- Joins a drone's motor to the end of its arm tube. Datum: where rotor axis (z, up) and tube axis (x, outward) cross; mm.
- Tube: 30 ± 0.1 outside, thin-walled, ending at x = -24. A 3.2 hole in its top at x = -56 sets the motor upright. The tube must come off again.
- Motor: flange 40 across, resting at z = 8, with a 19.94 spigot down to z = 6 and four M4 threads on a 32 circle, at 45 degrees to x. Its shaft's end screw turns below the spigot, 10.4 across.
- The motor's bell, 75 across, spins from z = 18 upward.
- A plug of 13.3 × 5.3 is drawn out of the tube. Three wires, 3.5 apart, rise to the windings at x = 25.
- A cover, 80 across, closes the underside with two M3 screws at (25, ±12).
- Loads: 70 N upward, 3.5 N m of tilt, 1.5 N m of torque. Rain.
- 600 a year.

A clamped sleeve and a flat platform, milled from one piece of 6061, then tumbled and anodised.

The sleeve is bored to 30.15 mm for 45 mm, which takes the largest drawn tube. A 1.5 mm slit and an M3 pinch screw in a side ear close it. An M3 screw through the top rib enters the tube's hole. Past x = -45 the top is cut down to 16.4 mm, so the bell clears it by 1.6 mm.

The platform is 5 mm thick and 32.8 mm wide. At the inner motor screws 23.8 mm of width remain, a modulus of 99 mm³. Thrust and tilt give (70 × 11.3 + 3,500) / 99 = 43 MPa, against a yield of 276.

A 20 mm bore centres the spigot and leaves the shaft's end screw free. The plug's diagonal is 14.3 mm, so the end wall has a 16 mm hole. The outer end is forked, 14 mm wide, for the three wires, and each prong takes one of the cover's screws.

CAD program (CadQuery, mm):

```python
"""Motor seat."""

import math
import cadquery as cq

CLEAR = {3: 3.4, 4: 4.5, 6: 6.6}  # clearance holes
LEAD_IN = 0.5
TUBE_D = 30
TUBE_BORE = TUBE_D + 0.15  # takes drawn tube, 30 +- 0.1
RIB_W = 12
RIB_H = 20
EAR_R = 5
SLIT_W, SAW_D, SAW_OUT = 1.5, 50, 39  # SAW_OUT: the slitting saw's centre from the tube's axis
SEAT_D, SEAT_X, SEAT_BORE_END = 33, (-69, -21), -24
SEAT_Z, SEAT_NOSE, SEAT_HORN, SEAT_FORK = (3, 8), 21, (25, 12), 14
SEAT_EAR_END, SEAT_EAR_Y, SEAT_PINCH, SEAT_ROOT_R, SEAT_SLIT_X = -54, 27, (-61.5, 22.5), 5.5, -42
SEAT_PIN_X, SEAT_BOSS_END, SEAT_FLAT = -56, -45, 16.4
SEAT_WIRE_D, SEAT_WIRE_Z = 16, -6  # the motor's plug passes
MOTOR_PCD, MOTOR_PILOT_D = 32, 20  # four M4 on PCD 32
BOTH = (-1, 1)


def polar(radius, angle):
    return radius * math.cos(math.radians(angle)), radius * math.sin(math.radians(angle))


def length(span):
    return span[1] - span[0]


MOTOR_BOLTS = [polar(MOTOR_PCD / 2, 45 + 90 * k) for k in range(4)]
POD_SCREWS = [(SEAT_HORN[0], s * SEAT_HORN[1]) for s in BOTH]


def on_sleeve(edge):
    c = edge.Center()
    return abs(math.hypot(c.y, c.z) - SEAT_D / 2) < 1e-3 and min(abs(c.y), abs(c.z)) > 1


def seat_sleeve():
    """A round sleeve with a rib on top, and one at the side."""
    start = (SEAT_X[0], 0, 0)
    top = cq.Workplane("XY", origin=start).box(length(SEAT_X), RIB_W, RIB_H, centered=(False, True, False))
    side = cq.Workplane("XY", origin=start).box(length(SEAT_X), SEAT_EAR_Y, RIB_W, centered=(False, False, True))
    return (
        cq.Workplane("YZ", origin=start)
        .circle(SEAT_D / 2)
        .extrude(length(SEAT_X))
        .union(top)
        .union(side)
        .edges("|X")
        .filter(on_sleeve)
        .fillet(SEAT_ROOT_R)
    )


def seat_platform():
    fork = (
        cq.Workplane("XY", origin=(SEAT_NOSE, 0, 0))
        .box(SEAT_D, SEAT_FORK, SEAT_D, centered=(False, True, True))
        .edges("|Z")
        .fillet(SEAT_ROOT_R)
    )
    return (
        cq.Workplane("XY", origin=(SEAT_X[1], 0, SEAT_Z[0]))
        .box(SEAT_HORN[0] + EAR_R - SEAT_X[1], 2 * SEAT_FLAT, length(SEAT_Z), centered=(False, True, False))
        .edges("|Z and >X")
        .fillet(EAR_R)
        .cut(fork)
    )


def seat_ear_outline():
    """The sleeve from above: the side rib stays only as the pinch screw's ear."""
    return (
        cq.Workplane("XY")
        .workplane(offset=-SEAT_D)
        .polyline(
            [
                (SEAT_X[0], -SEAT_FLAT),
                (SEAT_X[1], -SEAT_FLAT),
                (SEAT_X[1], SEAT_FLAT),
                (SEAT_EAR_END, SEAT_FLAT),
                (SEAT_EAR_END, SEAT_EAR_Y),
                (SEAT_X[0], SEAT_EAR_Y),
            ]
        )
        .close()
        .extrude(2 * SEAT_D)
        .edges("|Z and >Y")
        .fillet(4)
        .edges(cq.selectors.NearestToPointSelector((SEAT_EAR_END, SEAT_FLAT, 0)))
        .fillet(SEAT_ROOT_R)
    )


def drill(points, diameter):
    return (
        cq.Workplane("XY")
        .workplane(offset=-SEAT_D)
        .pushPoints(points)
        .circle(diameter / 2)
        .extrude(2 * SEAT_D)
    )


bell = cq.Workplane("XY", origin=(SEAT_BOSS_END, 0, SEAT_FLAT)).box(
    SEAT_D, SEAT_D, SEAT_D, centered=(False, True, False)
)
mouth = cq.Plane(origin=(SEAT_X[0], 0, 0), xDir=(0, 1, 0), normal=(-1, 0, 0))
wire_hole = (
    cq.Workplane("YZ", origin=(SEAT_X[1], 0, SEAT_WIRE_Z))
    .circle(SEAT_WIRE_D / 2)
    .extrude(-(SEAT_X[1] - SEAT_BORE_END + 1))
)
slit = (
    cq.Workplane("XY")
    .workplane(offset=-SLIT_W / 2)
    .center(SEAT_SLIT_X - SAW_D / 2, SAW_OUT)
    .slot2D(2 * SAW_D, SAW_D)
    .extrude(SLIT_W)
)
pin_hole = cq.Workplane("XY", origin=(SEAT_PIN_X, 0, RIB_H)).circle(1.5).extrude(-RIB_H / 2)  # M3

result = (
    seat_sleeve()
    .intersect(seat_ear_outline())
    .cut(bell)  # clears the bell
    .copyWorkplane(cq.Workplane(mouth))
    .pushPoints([(0, 0)])
    .cskHole(TUBE_BORE, TUBE_BORE + 2 * LEAD_IN, 90, depth=SEAT_BORE_END - SEAT_X[0])
    .cut(wire_hole)
    .union(seat_platform())
    .cut(drill([(0, 0)], MOTOR_PILOT_D))
    .cut(drill(MOTOR_BOLTS, CLEAR[4]))
    .cut(drill(POD_SCREWS, 3))  # M3
    .cut(slit)
    .cut(drill([SEAT_PINCH], CLEAR[3]))
    .cut(pin_hole)
)
```
